Innermost beam of a telescopic arm that drags totes by swing fingers.
- Datum: the face beside the tote, the top edge and mid-length. The face must be free of snags.
- Four finger blocks, 32 long, at ±168 and ±476, ending 30 mm behind the face; M4 threads 17 and 41 below the top, one M3 thread upward, 17 behind the face.
- Finger blades, 8 thick and 15 wide, at ±190 and ±498. They pivot 50 below the top, 17 behind the face, and swing from upright to out through the face.
- Guide rail and four track rollers behind: twelve M4 threads in all, 86.5 apart, 81 below the top.
- Belt anchors behind: M4 at +380 and +400, 107 below the top; at −380 and −400, 130 below. A flat lead runs up from each, at ±358, past the guide rail.
- A fence stands 143 below the top.
- Pull: up to 240 N.
- 600 a year.

The section is the same all along: a tall web beside the tote and a flange over the finger blocks. That suits an extruded angle, and 600 pieces use some 590 m a year, enough for a die.

The web is 140 mm high, 3 clear of the fence, and 4 thick, which is enough for countersunk M4 heads. All 24 face screws sit flush, so totes slide past. The flange is 3 thick and 32 deep and covers the blocks; four M3 screws through it tie them from above.

At 984 mm long the beam ends 2 mm short of the outer blades. The inner two need slots, 14 wide and open at the top, cut 62 down the web and 27 into the flange, so that a blade can stand up or lie down.

Two grooves in the back, 6 wide and 2 deep, let the flat leads pass under the guide rail.

The part in build123d (millimetres):

```python
"""Inner stage. Its origin lies on the face at mid-length, 81 below the top edge, on the line of the guide screws.

Heights in the constants count from a level 195 below the top edge.
"""

import math
from typing import NamedTuple
from build123d import *

INNER_L, INNER_H0, INNER_H1, INNER_S, FLANGE_W, TOP_S = 984, 55, 195, 4, 32, 3
GUIDE_H, GUIDE_PITCH, GUIDE_SCREWS = 114, 86.5, 12
GUIDE_XS = [(k - (GUIDE_SCREWS - 1) / 2) * GUIDE_PITCH for k in range(GUIDE_SCREWS)]
LEAD_W, LEAD_S, LEAD_TOP = 6, 2, 136  # groove in which a flat lead crosses the guide
LANES = ((1, 88), (-1, 65))  # end of the anchors and height of each doubling belt
ANCHOR_X = 322
ANCHOR_BOLTS = (58, 78)
BELT_PLUG_X = 36
LEAD_X = ANCHOR_X + BELT_PLUG_X
PIVOT_T = 17
FINGER_S = 8
FINGER_BLOCK_XS = (-476, -168, 168, 476)
FACE_SCREW_HS, SLOT_BOTTOM, FINGER_SLOT_W, FINGER_SLOT_T = (178, 154), 133, 14, 27
FINGER_BLOCK_L = 32
BUSHING_PROUD = 2
FINGER_PLAY = 0.1
FINGER_U = FINGER_BLOCK_L + BUSHING_PROUD + FINGER_PLAY + FINGER_S / 2
FINGER_XS = [x + math.copysign(FINGER_U - FINGER_BLOCK_L / 2, x) for x in FINGER_BLOCK_XS]
PITCHES = {2: 0.4, 3: 0.5, 4: 0.7, 5: 0.8, 6: 1, 8: 1.25, 12: 1}  # coarse, but for M12
CORES = {2: 1.6, 3: 2.5, 4: 3.3, 5: 4.2, 6: 5, 8: 6.8, 12: 11}
CLEAR = {2: 2.4, 3: 3.4, 4: 4.5, 5: 5.5, 6: 6.6, 8: 9}
POINT = 1 / math.tan(math.radians(59)) / 2  # a drill's point, in diameters
PY = (0, 1, 0)
DOWN = (0, 0, -1)
CUT = Mode.SUBTRACT


class Bore(NamedTuple):
    kind: str  # drill, tap, ream, sink or step
    at: tuple
    into: tuple
    d: float
    depth: float
    blind: bool = False
    head: float = 0  # diameter of a countersink or counterbore
    head_depth: float = 0


def sunk(at, into, m, depth, below=0.05):
    return Bore("sink", at, into, CLEAR[m], depth, head=round(2.24 * m + 2 * below, 1))  # ISO 10642


def drilled_depth(hole):
    """How far the drill's full diameter goes under a blind thread or reamed seat."""
    return hole.depth + (2 * PITCHES[hole.d] if hole.kind == "tap" else 0.52 if hole.kind == "ream" else 0)


def bore_tool(hole):
    r, deep = hole.d / 2, hole.depth
    side = [(r, 0)]
    if hole.kind == "sink":
        side = [(hole.head / 2, 0), (r, r - hole.head / 2)]
    if hole.kind == "step":
        side = [(hole.head / 2, 0), (hole.head / 2, -hole.head_depth), (r, -hole.head_depth)]
    side.append((r, -deep))
    if hole.blind and hole.kind in ("tap", "ream"):
        r, deep = CORES[hole.d] / 2 if hole.kind == "tap" else r - 0.1, drilled_depth(hole)
        side += [(r, -hole.depth), (r, -deep)]
    side.append((0, -deep - 2 * r * POINT * hole.blind))
    section = Face(Wire.make_polygon([(x, 0, z) for x, z in [(0, 0), *side]]))
    return Plane(hole.at, z_dir=-Vector(hole.into)) * Solid.revolve(section, 360, Axis.Z)


def drill(holes):
    add([bore_tool(hole) for hole in holes], mode=CUT)


ANCHOR_SCREWS = [(end * (ANCHOR_X + x), h) for end, h in LANES for x in ANCHOR_BOLTS]
_low, _high = INNER_H0 - GUIDE_H, INNER_H1 - GUIDE_H
INNER_SECTION = [(0, _low), (INNER_S, _low), (INNER_S, _high - TOP_S), (FLANGE_W, _high - TOP_S), (FLANGE_W, _high), (0, _high)]
INNER_SCREWS = [(x, GUIDE_H) for x in GUIDE_XS] + [(x, h) for x in FINGER_BLOCK_XS for h in FACE_SCREW_HS] + ANCHOR_SCREWS
INNER_HOLES = ([sunk((x, 0, h - GUIDE_H), PY, 4, INNER_S, 0.02) for x, h in INNER_SCREWS]
               + [sunk((x, PIVOT_T, _high), DOWN, 3, TOP_S, 0) for x in FINGER_BLOCK_XS])
LEAD_GROOVES = [(end * LEAD_X, (h + LEAD_TOP) / 2 - GUIDE_H, LEAD_TOP - h) for end, h in LANES]  # x, middle and length

with BuildPart() as stage:
    with BuildSketch(Plane.YZ):
        Polygon(*INNER_SECTION, align=None)
    extrude(amount=INNER_L / 2, both=True)
    with BuildSketch(Plane.XZ):
        with Locations(*[(x, _high) for x in FINGER_XS[1:3]]):
            RectangleRounded(FINGER_SLOT_W, 2 * (INNER_H1 - SLOT_BOTTOM), 5)
    extrude(amount=-FINGER_SLOT_T, mode=CUT)
    with BuildSketch(Plane.XZ.offset(-INNER_S)):
        for x, z, length in LEAD_GROOVES:
            with Locations((x, z)):
                SlotCenterToCenter(length, LEAD_W, rotation=90)
    extrude(amount=LEAD_S, mode=CUT)
    drill(INNER_HOLES)

result = stage.part
```
